- Holds a wheel bearing at its distance from a carriage's side plate.
- Datum: the plate's outer face. The bearing's inner ring begins 127 mm from it.
- It fits round a standing 25 mm axle and must slide on by hand.
- The bearing is a 6005, with an inner ring 32 mm across. The seal and outer ring beyond that turn and must not be touched.
- An M8 screw in the axle's end, tightened to 6 Nm, presses the bearing against this piece and the piece against the plate: about 3.8 kN.
- The axle carries the wheel's weight.
- 80 a year.

Only the standing inner ring may be touched, so the outside has to stay under 32 mm while the bore clears a 25 mm axle. Precision tube of 30 x 26 mm in S235 fits between the two: 0.5 mm of play round the axle, and 1 mm inside the ring's edge.

The wall is only 2 mm, but the piece sees nothing except the clamping force. On 176 mm² of section, 3.8 kN gives about 22 MPa.

The 127 mm length sets the wheel's track, and square ends keep the bearing true. Both ends are therefore faced on the lathe as the piece is parted off, then tumbled and zinc plated.

The model, in FreeCAD:

```python
"""Axle sleeve."""

import FreeCAD as App
import Part
from FreeCAD import Vector

PLATE = 6
CAR_IN = 382
CAR_OUT = CAR_IN + PLATE
WHEEL_W = 30
WHEEL_Y = 530


def make_sleeve(outer, inner, length):
    sleeve = Part.makeCylinder(outer / 2, length)
    return sleeve.cut(Part.makeCylinder(inner / 2, length))


AXLE_SLEEVE = (30, 26, WHEEL_Y - WHEEL_W / 2 - CAR_OUT)

result = make_sleeve(*AXLE_SLEEVE)
Part.show(result)
```
